- Connects a robot wrist joint's reducer to the next link.
- Datum: the reducer hub's face; plus is towards the link.
- Hub: 49.96 across, 2.5 proud of a fixed case 72 across. Twelve M4 threads on a 41 circle from 0°; a 3 mm dowel hole at radius 14.5, 15°.
- Link: rim at 0, bore 66, 9 deep. Ten radial holes for M3 at +4.3, from 18° in steps of 36°; a slot for a 3 mm radial pin at 0°, +4.3.
- A 12 mm cable tube ends at +7 and turns with this part; cables leave through it.
- A loose dust ring, bore 70.4, runs round it between -2 and 0.
- Torque 120 N m in a brake stop; the next joint's brake stop tilts it with 120 N m.
- Make 600 a year.

The radial M3 threads can only be 5.5 mm deep, because the axial screw heads lie just inside them. That calls for a strong alloy, 7075-T6, turned in two chuckings.

One end has a recess 50 across and 2 deep that centres on the hub and stays 0.5 mm off the fixed case. The other is a 65.96 spigot, 8.5 long, so it never bottoms in the link. Between them a 70 mm collar seats on the link's rim and carries the dust ring.

Twelve M4 at about 4 kN each, with friction 0.15, hold 12 × 4000 × 0.15 × 0.0205 = 148 N m, above the 120. Tilting adds at most 1.0 kN to a screw, well under that preload. Their heads sink into 7.5 mm seats over a 4.5 mm web.

Press-fit holes take the dowel and radial pin, so it goes together one way only. The tube is bonded in a 12.04 seat, 7 deep.

CAD program (CadQuery, mm):

```python
"""Small output flange. The reducer hub's face is at z = -52 and the link lies toward -z; angles run anticlockwise seen from the reducer."""

from math import cos, radians, sin
import cadquery as cq

GAP = 2
PLAY = 0.04
BOND = 0.04
PIN = 3
PIN_PRESS = 0.02

socket, socket_depth, cup = 66, 9, 55
ring_screws, ring_screw, ring_z = 10, 3, 4.3
# inside
clock_pin = (3, 8, 4.5)
gear, gear_z, gear_out = 72, (-52, -49.5, -18, -16.5), 50
web, out_pcd, out_screws, out_seat, out_pin = 4.5, 41, 12, 7.5, 14.5
tube = 12

mouth = -50 - GAP
tip = mouth - socket_depth + 0.5
collar = gear - 2
tube_z = tip + 1.5
PITCH = {3: 0.5}
CLEAR = {4: 4.5}


def polar(r, angle):
    return r * cos(radians(angle)), r * sin(radians(angle))


def output_flange_profile():
    """The (radius, z) corners, with the chamfers drawn in."""
    face, top, spigot, seat = gear_z[0], gear_z[1] - 0.5, (socket - PLAY) / 2, (tube + BOND) / 2
    inner = tube / 2 - 1
    return [
        (inner, tip + 0.5), (inner + 0.5, tip),
        (spigot - 0.8, tip), (spigot, tip + 0.8),
        (spigot, mouth),
        (collar / 2 - 0.3, mouth), (collar / 2, mouth + 0.3),
        (collar / 2, top - 0.5), (collar / 2 - 0.5, top),
        (gear_out / 2 + 0.5, top), (gear_out / 2, top - 0.5),
        (gear_out / 2, face),
        (seat + 0.5, face), (seat, face - 0.5),
        (seat, tube_z), (inner, tube_z),
    ]


def radial_hole(d, depth):
    """A hole running inward from the spigot's rim at +x."""
    return cq.Workplane("YZ", origin=(socket / 2, 0, mouth - ring_z)).circle(d / 2).extrude(-depth)


def output_flange():
    part = cq.Workplane("XZ").polyline(output_flange_profile()).close().revolve(360, (0, 0, 0), (0, 1, 0))

    base = cq.Workplane("XY", origin=(0, 0, tip))
    out_holes = base.polarArray(out_pcd / 2, 0, 360, out_screws)
    part = part.cut(out_holes.circle(CLEAR[4] / 2).extrude(gear_z[0] - tip))
    part = part.cut(
        cq.Workplane("XY", origin=(0, 0, tip))
        .polarArray(out_pcd / 2, 0, 360, out_screws)
        .circle(out_seat / 2)
        .extrude(gear_z[0] - web - tip)
    )

    # Tapped holes, drilled three pitches deeper
    depth = (socket - cup) / 2
    pitch = PITCH[ring_screw]
    thread = radial_hole(ring_screw, depth).union(radial_hole(ring_screw - pitch, depth + 3 * pitch))
    for k in range(ring_screws):
        part = part.cut(thread.rotate((0, 0, 0), (0, 0, 1), (k + 0.5) * 360 / ring_screws))

    part = part.cut(
        cq.Workplane("XY", origin=(0, 0, tip))
        .pushPoints([polar(out_pin, 180 / out_screws)])
        .circle((PIN - PIN_PRESS) / 2)
        .extrude(gear_z[0] - tip)
    )
    # The pin that clocks the spigot stands between two screws
    return part.cut(radial_hole(clock_pin[0] - PIN_PRESS, clock_pin[2] + 1.7))


result = output_flange()
```
